Opening either door of an electrical cabinet must release a sprung plunger switch, and each switch needs a holder behind the top of its door. The switch is a standard 22 mm device with a 26 mm collar in front and a ring nut 30 mm across its corners behind. Its axis lies 38 mm below the top of the door opening, and its collar seats 24 mm behind the frame's face. The only steel nearby is a lip of the welded frame, whose back lies in that same plane and is flat from 2 to 15 mm below the top of the opening. The load is the plunger's light spring and a hand that pulls the plunger out for service. Indoor use; 600 a year.

The switch seats in the same plane as the back of the lip, so the holder can be a flat plate without a fold. I laser-cut it from 2 mm DC01, weld it to the lip and let it be painted with the frame.

It is 40 mm wide and 56 mm high. Its top edge stops 2 mm below the top of the opening, where the lip's bend begins; any more height would add no lap, as the bend curves forward, away from the plate. That leaves a lap of 13 mm for the weld.

The hole is 22.5 mm, the usual size for these devices, with its centre 36 mm below the top edge. The switch's collar then passes 10 mm under the lip. At the sides and below, the plate reaches 5 mm past the corners of the ring nut, so the nut bears on metal all round. The corners are rounded to 3 mm.

The part in build123d (millimetres):

```python
"""Switch bracket."""

from build123d import *

FRAME_T = 2
INTERLOCK_DOWN = 38
SWITCH_BRACKET_W = 40
DEVICE_HOLE = 22.5
CUT = Mode.SUBTRACT

# Hangs behind the rebate over the doors and carries an interlock switch; the origin is its hole
high = INTERLOCK_DOWN - FRAME_T + SWITCH_BRACKET_W / 2
with BuildPart() as bracket:
    with BuildSketch():
        with Locations((0, (high - SWITCH_BRACKET_W) / 2)):
            RectangleRounded(SWITCH_BRACKET_W, high, 3)
        Circle(DEVICE_HOLE / 2, mode=CUT)
    extrude(amount=-FRAME_T)

result = bracket.part
```
